In each wheel drive of a small indoor robot, two 6001 ball bearings sit on a 12 mm axle with 26 mm between their inner rings. A part is needed that keeps this distance while an M10 x 1 nut clamps the whole stack; allow for 5 kN. The inner rings are 17.1 mm across at their faces, and the outer rings begin at 17.7 mm. The housing bore around the part is 24 mm, and the part turns with the axle. The inner bearing's outer ring floats on a wave washer. The yearly need is 1,000.

The nut's force must pass through the inner rings only, so this is a plain sleeve of 16 mm outside diameter: inside the rings' 17.1 mm faces, clear of the outer rings, and 4 mm from the housing.

The bore is 12.3 mm. It slides over the axle without fitting tightly, because the bearings do the centring. At the chamfered ends that leaves 70 mm², and 5 kN gives 71 MPa, low for stainless steel 303.

It is drilled and parted from bright bar, then faced to 26 mm. What matters is that the ends are parallel, since a skew face would bend the axle when clamped. The length itself is forgiving, as the floating bearing takes up small errors. The bore's edges have 0.3 mm chamfers, so that they pass over the axle without scraping it.

The model, in FreeCAD:

```python
"""Bearing spacer."""

import FreeCAD as App
import Part
from FreeCAD import Vector

EDGE = 0.3  # lead-in of small bores
AXLE_D = 12
BEARING_W = 8
BEARING_Z = (-5, 29)
COLLAR_D = 16
SPACER_L, SPACER_BORE = BEARING_Z[1] - BEARING_Z[0] - BEARING_W, AXLE_D + 0.3

spacer = Part.makeCylinder(COLLAR_D / 2, SPACER_L)
spacer = spacer.cut(Part.makeCylinder(SPACER_BORE / 2, SPACER_L))
bore_edges = [
    e for e in spacer.Edges
    if isinstance(e.Curve, Part.Circle) and abs(e.Curve.Radius - SPACER_BORE / 2) < 1e-6
]
spacer = spacer.makeChamfer(EDGE, bore_edges)

result = spacer
Part.show(result)
```
